When a robot vacuum's dust bin is closed, no air may leak in at its rim or pass over the top of its filter. The seal goes between the flat underside of the cover and the bin. Measured from the cover's front edge, the cover is 64 mm long and 86.8 mm wide, with corners of 3.4 mm radius. The bin's rim follows the same outline with a 1.4 mm wall. The filter's upper edge is level with the rim and lies from 54.2 to 59.7 mm, across the full width. Two catches hold the cover 1 mm above the rim. The fan pulls up to 9,000 Pa. Owners open the bin often, and dust falls on the seal. Quantity: 200,000 a year.

The catches are light and the cover is opened often, so the seal must be soft: closed by hand, it has to follow the rim and recover. Self-adhesive foam, cut on a steel-rule die, does this and stays on the cover.

The foam is 1.5 mm thick and is squeezed to 1 mm, by a third. That takes up small waves in the two mouldings without straining the catches.

The outline stays 0.2 mm inside the cover's edge, so a slightly misplaced gasket does not stick out. Along the front and sides the band is nearly 4 mm wide, which seals on the 1.4 mm rim with room for placing errors.

At the rear the opening ends at 53.7 mm, 0.5 mm ahead of the filter. From there the foam is closed to the rear edge. One piece therefore presses on the filter's top as well as on the rim, and dusty air cannot slip over the filter.

The model, in CadQuery:

```python
"""Bin gasket. Seals the rim and the filter's top edge.

The cover's front edge is at x = -6.4 and its rear is toward +x; y = 0 is the middle of its width."""

import cadquery as cq

WELL = (-7, 58.2, -44, 44)
FILTER_X = (47.8, 53.3)
BIN_SEAL = 1.5


def pad(x0, x1, y0, y1, r, height):
    """A plate on z = 0 with its upright edges rounded."""
    return (
        cq.Workplane("XY")
        .center((x0 + x1) / 2, (y0 + y1) / 2)
        .rect(x1 - x0, y1 - y0)
        .extrude(height)
        .edges("|Z")
        .fillet(r)
    )


BIN_SIDE = WELL[3] - 0.6
INSET = 0.6 + 0.2

gasket = pad(WELL[0] + INSET, WELL[1] - INSET, WELL[2] + INSET, WELL[3] - INSET, 4 - INSET, BIN_SEAL)
opening = pad(WELL[0] + 4.5, FILTER_X[0] - 0.5, 4 - BIN_SIDE, BIN_SIDE - 4, 2, BIN_SEAL)

result = gasket.cut(opening)
```
